Foot of a floor-mounted robot arm. Datum: floor z = 0, first axis x = y = 0, front +x.
- Floor: four M16 anchors on a 260 mm square, two 10 mm dowels at x 102, y ±138.
- Reducer's fixed output, 168 mm across, stands at z 164. Nine M10 threads at radius 68, in threes 25° apart, open downward.
- Cable tube, 45 mm, on the axis; its flange bears upward at z 142, with four M4 on a 60 mm circle.
- Stop block on top at z 167: M10 at x −191 and −167, y ±19; 12 mm dowels at y 0. It brings 9.4 kN sideways at x −130, z 183.
- Rear connector plate at x −203: M5 at y ±72, z 40, 91.5 and 143; opening 132 × 117.
- Bottom plate, 290 mm: eight M4 on 281.
- Spent grease leaves the reducer's output face through a 6 mm hole at x 16, y 44, sealed by an O-ring. It comes out at the +y side, x 16, z 154, behind an M10 × 1 plug.
- Zero pin of the first axis, 8 mm, from above at x 61, y −118.
- Under the deck: M5 for earth at x −70, y ±10; M6 for cable clips at x 42, y ±46.
- Turning parts pass at z 171.
- Loads: 1,225 N m about the axis, 1,600 N m tilting.
- Foot within 350 mm square. 300 a year.

The base needs stiffness and a room for wiring, and its weight does no harm on the floor. That points to grey iron, sand cast round one core and milled at the seats.

A 298 mm drum with walls of about 14 mm leads the load from the reducer to the foot. Its deck is 22 mm thick under the reducer, and the nine M10 pass up through it. At 45 kN each and a friction of 0.12 they grip 9 × 45 × 0.12 × 0.068 = 3.3 kN m, well over 1,225 N m.

The foot is 310 mm square and 19 mm thick. It stands on four corner pads, since a full sole would rock on an uneven floor. Tilting pulls hardest across a diagonal, where one anchor takes 1,600 / (0.26 × √2) = 4.4 kN.

A box at the rear frames the connector opening. A boss under its roof keeps the stop block's holes blind, so the room stays closed. The sole is recessed 9 mm, which hides the bottom plate and its screw heads.

The model, in FreeCAD:

```python
"""Base."""

import math
import FreeCAD as App
import Part
from FreeCAD import Vector

DRAFT = 1.5  # sand castings
STOCK = 3  # on cast faces that are machined
LEAD_IN = 0.5  # chamfer at every seat
TIGHT = -0.02
ZERO_PIN = 8
PITCH = {3: 0.5, 4: 0.7, 5: 0.8, 6: 1, 8: 1.25, 10: 1.5, 12: 1.75}
TAP_DRILL = {3: 2.5, 4: 3.3, 5: 4.2, 6: 5, 8: 6.8, 10: 8.5, 12: 10.2}
CLEAR = {3: 3.4, 4: 4.5, 5: 5.5, 6: 6.6, 8: 9, 10: 11, 12: 13.5}
DRILL_POINT = 140
ACROSS = {"X": ((1, 0, 0), (0, 1, 0), (0, 0, 1)), "Y": ((0, 1, 0), (1, 0, 0), (0, 0, 1)), "Z": ((0, 0, 1), (1, 0, 0), (0, 1, 0))}
UP = Vector(0, 0, 1)


def face(way, level, spot=(0, 0)):
    """A place on the face at that level, with z looking out of it; spot holds the two other coordinates."""
    normal, u, v = [Vector(*axis) for axis in ACROSS[way[1]]]
    out = normal * (1 if way[0] == "+" else -1)
    return App.Placement(normal * level + u * spot[0] + v * spot[1], App.Rotation(UP, out))


def polar(radius, angle, centre=(0, 0)):
    return centre[0] + radius * math.cos(math.radians(angle)), centre[1] + radius * math.sin(math.radians(angle))


def ring(pcd, count, start=0, centre=(0, 0)):
    return [polar(pcd / 2, start + 360 * k / count, centre) for k in range(count)]


def grid(us, vs):
    return [(u, v) for u in us for v in vs]


def both(size):
    return -size, size


def spun(profile):
    """A solid of revolution about z from (diameter, z) corners."""
    points = [Vector(d / 2, 0, z) for d, z in profile]
    return Part.Face(Part.makePolygon(points + points[:1])).revolve(Vector(0, 0, 0), UP, 360)


def placed(cutter, way, level, spots):
    return [cutter.transformed(face(way, level, spot).toMatrix()) for spot in spots]


def holes(way, level, spots, d, depth, kind="drill", through=True, sink=None, fine=None):
    """Drilled, tapped or reamed holes, depth below level; sink is a counterbore (diameter, height) above it."""
    top = [(0, sink[1]), sink, (sink[0], 0), (d, 0)] if sink else [(0, 0), (d, 0)]
    if through:
        return placed(spun([*top, (d, -depth), (0, -depth)]), way, level, spots)
    if kind == "tap":
        drill = d - fine if fine else TAP_DRILL[d]
        drill_depth = depth + 2.5 * (fine or PITCH[d])
    else:
        drill = round(d - 0.2, 1) if kind == "ream" else d
        drill_depth = depth + 1
    tip = drill_depth + drill / 2 / math.tan(math.radians(DRILL_POINT / 2))
    step = [(d, -depth), (drill, -depth)] if drill != d else []
    return placed(spun([*top, *step, (drill, -drill_depth), (0, -tip)]), way, level, spots)


def tapped(way, level, spots, size, depth):
    return holes(way, level, spots, size, depth, "tap", False)


def reamed(way, level, spots, d, depth, through=False):
    return holes(way, level, spots, d, depth, "ream", through)


def seat(way, level, spots, steps):
    """A stepped bore, as (diameter, depth) from the mouth inward, with lead-ins."""
    profile, top = [(0, 0)], 0
    for d, depth in steps:
        profile += [(d + 2 * LEAD_IN, -top), (d, -top - LEAD_IN), (d, -depth)]
        top = depth
    return placed(spun([*profile, (0, -top)]), way, level, spots)


def round_flat(way, level, spots, d, height=STOCK + 1):
    """A milled round face; all within height above it is taken away."""
    return placed(Part.makeCylinder(d / 2, height), way, level, spots)


def groove(way, level, spots, d, width=3, depth=1.5):
    """A face groove for an O-ring."""
    return placed(spun([(d - width, 0), (d + width, 0), (d + width, -depth), (d - width, -depth)]), way, level, spots)


def edges_at(part, level):
    found = []
    for e in part.Edges:
        first, span = e.FirstParameter, e.LastParameter - e.FirstParameter
        if all(abs(e.valueAt(first + t * span).z - level) < 0.01 for t in (0, 0.3, 0.7)):
            found.append(e)
    return found


def shrink(height, taper):
    return abs(height) * math.tan(math.radians(taper))


def rounded(length, width, corner, centre, inset=0):
    """The outline of a rounded rectangle, moved inward by inset."""
    radius = corner - inset
    arcs = []
    for sx, sy, angle in ((1, 1, 45), (-1, 1, 135), (-1, -1, 225), (1, -1, 315)):
        middle = centre + Vector(sx * (length / 2 - corner), sy * (width / 2 - corner), 0)
        arcs.append([middle + Vector(*polar(radius, angle + turn), 0) for turn in (-45, 0, 45)])
    edges = []
    for k, arc in enumerate(arcs):
        edges.append(Part.LineSegment(arcs[k - 1][2], arc[0]).toShape())
        edges.append(Part.Arc(*arc).toShape())
    return Part.Wire(edges)


RV_J1_OUTPUT = (168, 18)  # diameter, thickness
RV_J1_OUTPUT_BOLTS = ((68, (-25, 0, 25)),)  # (radius, angles within each of three groups) ...
RV_J1_OUTPUT_SPOTS = [polar(radius, group + angle) for radius, angles in RV_J1_OUTPUT_BOLTS for group in (0, 120, 240) for angle in angles]
J1_DOWEL = (12, 35)
PLUG, PLUG_PITCH = (10, 8, 14, 3), 1  # DIN 908 M10 x 1: thread, length, collar, collar height
GREASE_WAY = 6
PORT_GROOVE = 14
FOOT, FOOT_TOP, FOOT_CORNER, PAD, PAD_HEIGHT = 310, 19, 14, 66, 5
DRUM_D, DRUM_TOP, DRUM_WALL, DRUM_DRAFT = 298, 164, 14, 1
BOX_WIDTH, BOX_END = 162, -203
BASE_TOP, DECK_UNDER = 167, 142
TUNNEL = (132, 33, 150)  # width, floor, roof
TUNNEL_MID = (TUNNEL[1] + TUNNEL[2]) / 2
J1_TUBE = (45, 36, 72, 4)  # outside, bore, flange, flange thickness
J1_FACE = BASE_TOP - 3
STOP_ROWS, STOP_BOSS = (-191, -167), (44, 58, 8)  # the boss under the roof keeps the stop's holes blind
STOP_SCREWS, STOP_DOWELS = grid(STOP_ROWS, both(19)), grid(STOP_ROWS, [0])
PLATE_SPOTS = grid(both(72), (40, TUNNEL_MID, 143))
TUBE_SPOTS = ring(60, 4, 45)
BASE_SOLE = [Part.makeBox(FOOT + 10, FOOT + 10, STOCK + 1, Vector(-FOOT / 2 - 5, -FOOT / 2 - 5, -STOCK - 1))]
FLOOR_PLATE, FLOOR_SPOTS = (290, 2), ring(281, 8, 22.5)
RECESS_LEVEL = 9
BASE_RECESS = round_flat("-Z", RECESS_LEVEL, [(0, 0)], FLOOR_PLATE[0] + 2, RECESS_LEVEL + STOCK)
BASE_FLOOR_HOLES = tapped("-Z", RECESS_LEVEL, FLOOR_SPOTS, 4, 8.5)
CEILING_D = 176
BASE_CEILING = round_flat("-Z", DECK_UNDER, [(0, 0)], CEILING_D)
BASE_TOP_FACE = [Part.makeBox(320, 200, STOCK + 1, Vector(-55 - 160, -100, BASE_TOP))]
BASE_END = [Part.makeBox(8, 190, 180, Vector(BOX_END - 8, -95, 85 - 90))]
SEAT_CORED = 38  # the hole as cast
BASE_SEAT = seat("+Z", BASE_TOP, [(0, 0)], [(RV_J1_OUTPUT[0], BASE_TOP - J1_FACE), (J1_TUBE[0], BASE_TOP - DECK_UNDER)])
BASE_TUBE_MOUTH = seat("-Z", DECK_UNDER, [(0, 0)], [(J1_TUBE[0], 2)])
ANCHOR_SPOTS = grid(both(130), both(130))
BASE_ANCHORS = holes("-Z", 0, ANCHOR_SPOTS, 18, FOOT_TOP)  # for M16
BASE_WASHER_SEATS = round_flat("+Z", FOOT_TOP - 1.5, ANCHOR_SPOTS, 32, 2)
BASE_DOWELS = reamed("-Z", 0, grid([102], both(138)), 10, FOOT_TOP, True)
BASE_J1_HOLES = holes("-Z", DECK_UNDER, RV_J1_OUTPUT_SPOTS, CLEAR[10], J1_FACE - DECK_UNDER)
BASE_TUBE_HOLES = tapped("-Z", DECK_UNDER, TUBE_SPOTS, 4, 8)
BASE_EARTH = tapped("-Z", DECK_UNDER, grid([-70], both(10)), 5, 11)
BASE_CLIP_HOLES = tapped("-Z", DECK_UNDER, grid([42], both(46)), 6, 12)
BASE_STOP_HOLES = tapped("+Z", BASE_TOP, STOP_SCREWS, 10, 16)
BASE_STOP_DOWELS = reamed("+Z", BASE_TOP, STOP_DOWELS, J1_DOWEL[0] + TIGHT / 2, J1_DOWEL[1] / 2)  # grey iron bears only a light press
J1_ZERO, J1_DRAIN, DRAIN_Z, DRAIN_MOUTH = (61, -118), (16, 44), 154, 143
BASE_ZERO = reamed("+Z", DRUM_TOP, [J1_ZERO], ZERO_PIN, 9)
BASE_DRAIN = holes("+Z", J1_FACE, [J1_DRAIN], GREASE_WAY, J1_FACE - DRAIN_Z - 1)  # spent grease leaves under the reducer, and through the deck
BASE_DRAIN_GROOVE = groove("+Z", J1_FACE, [J1_DRAIN], PORT_GROOVE)
OUTLET_SPOTS = [(J1_DRAIN[0], DRAIN_Z)]
BASE_OUTLET = holes("+Y", DRAIN_MOUTH, OUTLET_SPOTS, PLUG[0], 11, "tap", False, (15, 6), PLUG_PITCH)
BASE_OUTLET_WAY = holes("+Y", DRAIN_MOUTH, OUTLET_SPOTS, PLUG[0] - PLUG_PITCH, DRAIN_MOUTH - J1_DRAIN[1] + 2, through=False)
BASE_PLATE_HOLES = tapped("-X", BOX_END, PLATE_SPOTS, 5, 11)
STOP = (BOX_END, -156, -114, 62, 12, 32, 6)  # J1 stop block: back, shoulder, nose, width, nose width, height, fillet


def drum_plan(z, inset=0):
    """The outline of the drum and its box, with the inner corners rounded, moved inward by inset."""
    corner = 12
    reach = DRUM_D / 2 + corner
    cy = BOX_WIDTH / 2 + corner
    cx = -math.sqrt(reach ** 2 - cy ** 2)
    radius, blend = DRUM_D / 2 - inset, corner + inset
    side, end = BOX_WIDTH / 2 - inset, BOX_END - 2 * STOCK + inset
    x, y = cx * radius / reach, cy * radius / reach
    half = Vector(cx / reach, cy / reach + 1, 0).normalize()
    mx, my = cx - blend * half.x, cy - blend * half.y
    return Part.Wire([
        Part.LineSegment(Vector(end, side, z), Vector(cx, side, z)).toShape(),
        Part.Arc(Vector(cx, side, z), Vector(mx, my, z), Vector(x, y, z)).toShape(),
        Part.Arc(Vector(x, y, z), Vector(radius, 0, z), Vector(x, -y, z)).toShape(),
        Part.Arc(Vector(x, -y, z), Vector(mx, -my, z), Vector(cx, -side, z)).toShape(),
        Part.LineSegment(Vector(cx, -side, z), Vector(end, -side, z)).toShape(),
        Part.LineSegment(Vector(end, -side, z), Vector(end, side, z)).toShape(),
    ])


def base_outside():
    base = Part.makeLoft([
        rounded(FOOT, FOOT, FOOT_CORNER, Vector(0, 0, FOOT_TOP)),
        rounded(FOOT, FOOT, FOOT_CORNER, Vector(0, 0, -STOCK), shrink(FOOT_TOP + STOCK, DRAFT)),
    ], True, True)
    # the sole is relieved between the four pads
    low = (FOOT - 2 * PAD + 8) / 2
    high = low - (PAD_HEIGHT + STOCK) / math.tan(math.radians(50))
    corners = [(-low, -STOCK), (low, -STOCK), (high, PAD_HEIGHT), (-high, PAD_HEIGHT), (-low, -STOCK)]
    relief = Part.Face(Part.makePolygon([Vector(x, -FOOT, z) for x, z in corners])).extrude(Vector(0, 2 * FOOT, 0))
    for turn in (0, 90):
        base = base.cut(relief.rotated(Vector(0, 0, 0), UP, turn))

    height = DRUM_TOP - FOOT_TOP
    drum = Part.makeLoft([drum_plan(FOOT_TOP), drum_plan(DRUM_TOP, shrink(height, DRUM_DRAFT))], True, True)
    base = base.fuse(drum).removeSplitter()
    base = base.makeFillet(3, [e for e in edges_at(base, DRUM_TOP) if e.CenterOfMass.x > BOX_END])
    base = base.makeFillet(3, [max(edges_at(base, FOOT_TOP), key=lambda e: e.Length)])

    # seats of the reducer and the stop block
    height = BASE_TOP + STOCK - DRUM_TOP
    inset = shrink(height, 10)
    radius = RV_J1_OUTPUT[0] / 2 + 10
    reducer_seat = Part.makeCone(radius, radius - inset, height, Vector(0, 0, DRUM_TOP))
    length, width, middle = STOP[1] - STOP[0] + 4, STOP[3] + 4, (STOP[0] + STOP[1]) / 2
    stop_seat = Part.makeLoft([
        rounded(length, width, 5, Vector(middle, 0, DRUM_TOP)),
        rounded(length, width, 5, Vector(middle, 0, DRUM_TOP + height), inset),
    ], True, True)
    base = base.fuse([reducer_seat, stop_seat]).removeSplitter()
    return base.makeFillet(2, [e for e in edges_at(base, DRUM_TOP) if e.isClosed()])


def base_room():
    radius = DRUM_D / 2 - DRUM_WALL
    top = TUNNEL[2] - 4
    height = top + STOCK + 1
    room = Part.makeCone(radius, radius - shrink(height, DRUM_DRAFT), height, Vector(0, 0, -STOCK - 1))
    room = room.makeFillet(10, edges_at(room, top))
    room = room.cut(Part.makeCone(CEILING_D / 2 - 4, CEILING_D / 2 + 6, 12, Vector(0, 0, DECK_UNDER - STOCK)))

    length = -BOX_END - 95
    tunnel = Part.makeBox(length, TUNNEL[0], TUNNEL[2] - TUNNEL[1], Vector(-105 - length, -TUNNEL[0] / 2, TUNNEL[1]))
    tunnel = tunnel.makeFillet(8, [e for e in tunnel.Edges if abs(e.Vertexes[0].X - e.Vertexes[1].X) > 1])
    room = room.fuse(tunnel).removeSplitter()

    corner = Vector(sum(STOP_ROWS) / 2 - STOP_BOSS[0] / 2, -STOP_BOSS[1] / 2, TUNNEL[2] - STOP_BOSS[2])
    room = room.cut(Part.makeBox(*STOP_BOSS, corner))
    reach = BASE_TOP - DECK_UNDER + STOCK + 1
    core = Part.makeCylinder(SEAT_CORED / 2, 2 * reach, Vector(0, 0, DECK_UNDER - reach))
    return room.fuse(core).removeSplitter()


base = base_outside().cut(base_room()).removeSplitter()
for cutters in (
    BASE_SOLE, BASE_RECESS, BASE_FLOOR_HOLES, BASE_CEILING, BASE_TOP_FACE, BASE_END, BASE_SEAT, BASE_TUBE_MOUTH,
    BASE_ANCHORS, BASE_WASHER_SEATS, BASE_DOWELS, BASE_J1_HOLES, BASE_TUBE_HOLES, BASE_EARTH, BASE_STOP_HOLES, BASE_PLATE_HOLES,
    BASE_STOP_DOWELS, BASE_ZERO, BASE_CLIP_HOLES, BASE_OUTLET_WAY, BASE_OUTLET, BASE_DRAIN, BASE_DRAIN_GROOVE,
):
    base = base.cut(cutters)

result = base.removeSplitter()
Part.show(result)
```
